Both live holes of a mains outlet must stay covered until two pins enter together, and one pin alone must not open them. With the outlet's centre as datum, 4.8 mm pins come through 5.5 mm holes 9.5 mm either side; the guard's chamber is 26.6 mm long on that line, reaches 3 mm to one side of it and 8.9 mm to the other, and has a channel 7 mm wide that runs out to 12.7 mm on the short side. In depth there is 7.7 mm between the chamber's floor and a central ridge, 1.5 mm wide and 1.2 mm high, on the plate behind, which also has stop blocks 0.55 mm high at 11.1 mm out and 4.1 mm to both sides. A spring 3.2 mm across lies with its axis 2 mm behind the chamber's floor, in a pocket 3.6 mm wide that ends 10.9 mm out on the long side; it closes the guard with 0.5 N, rising to 1.45 N when open; the yearly need is 150,000, in a V-0 material.

Pins have to push this piece sideways, so friction decides the material: nylon, PA6 V0, moulded.

Each wing has a 50° ramp. At a friction of 0.3 the push P gives P x (0.66 - 0.30) = 1.45 N, so 4 N opens it; at about 0.47 it would jam. The wings are 6 mm wide, so a 4.8 mm pin needs 3 + 2.4 = 5.4 mm of the 5.9 mm travel.

One pin presses one wing only. The shutter then tilts about 5.5° on the ridge until the wing's tip meets the plate, and the wing catches on a stop block. Its sides taper by 3° to let it rock.

A stem 6.4 mm wide runs in the channel and keeps the slide straight. It is cored, and a slot in line with it seats the spring.

The part in CadQuery (millimetres):

```python
"""Shutter. Its back lies on z = 0, the ramps face -z; it opens along +y."""

from math import radians, tan
import cadquery as cq

DRAFT = 0.6  # degrees, on the sides of the spring's seat
RIB = 1.3  # inner walls and ribs
WELL_DEEP = 17.5
WELL_WALL = 1.5
FLOOR_Z = WELL_DEEP + WELL_WALL
WING_L, WING_W, WING_T, WING_LIP, RAMP = 26, 6, 6.4, 0.5, 50  # shutter, whose ramps reach past the tips of the pins
STEM_W = 6.4
STEM_END = -12
SHUTTER_T = 7.3
SHUTTER_Z = FLOOR_Z + 0.4 + SHUTTER_T
SHUTTER_SPRING = dict(wire=0.25, outer=3.2, active_coils=9, free_length=14.2, fitted_length=11.4)
SPRING_Y, SPRING_Z = -0.5, FLOOR_Z + 2

slot = SHUTTER_SPRING["outer"] + 0.3
crest = (WING_T - WING_LIP) / tan(radians(RAMP)) - WING_W / 2

wings = cq.Workplane("XY").rect(WING_L, WING_W).extrude(-SHUTTER_T, taper=3)  # room to rock
stem = (
    cq.Workplane("XY")
    .moveTo(0, STEM_END / 2)
    .rect(STEM_W, -STEM_END)
    .extrude(-SHUTTER_T, taper=3)
)
shutter = wings.union(stem)

for side in (1, -1):
    ramp = (
        cq.Workplane("YZ", origin=(side * STEM_W / 2, 0, 0))
        .polyline([
            (-WING_W / 2, -WING_LIP),
            (-WING_W / 2, -SHUTTER_T),
            (WING_W, -SHUTTER_T),
            (WING_W, -WING_T),
            (crest, -WING_T),
        ])
        .close()
        .extrude(side * WING_L)
    )
    shutter = shutter.cut(ramp)

# the spring's seat
seat = (
    cq.Workplane("XY", origin=(0, 0, -SHUTTER_T))
    .moveTo(0, SPRING_Y + WING_W / 2)
    .rect(slot, WING_W)
    .extrude(SPRING_Z + slot / 2 - SHUTTER_Z + SHUTTER_T, taper=DRAFT)
)
shutter = shutter.cut(seat)

# a cored stem
core_l = SPRING_Y - STEM_END - 2 * RIB - 0.3
core = (
    cq.Workplane("XY", origin=(0, 0, -SHUTTER_T))
    .moveTo(0, STEM_END + RIB + 0.3 + core_l / 2)
    .rect(slot, core_l)
    .extrude(SHUTTER_T - RIB, taper=3)
)
shutter = shutter.cut(core)

result = shutter
```
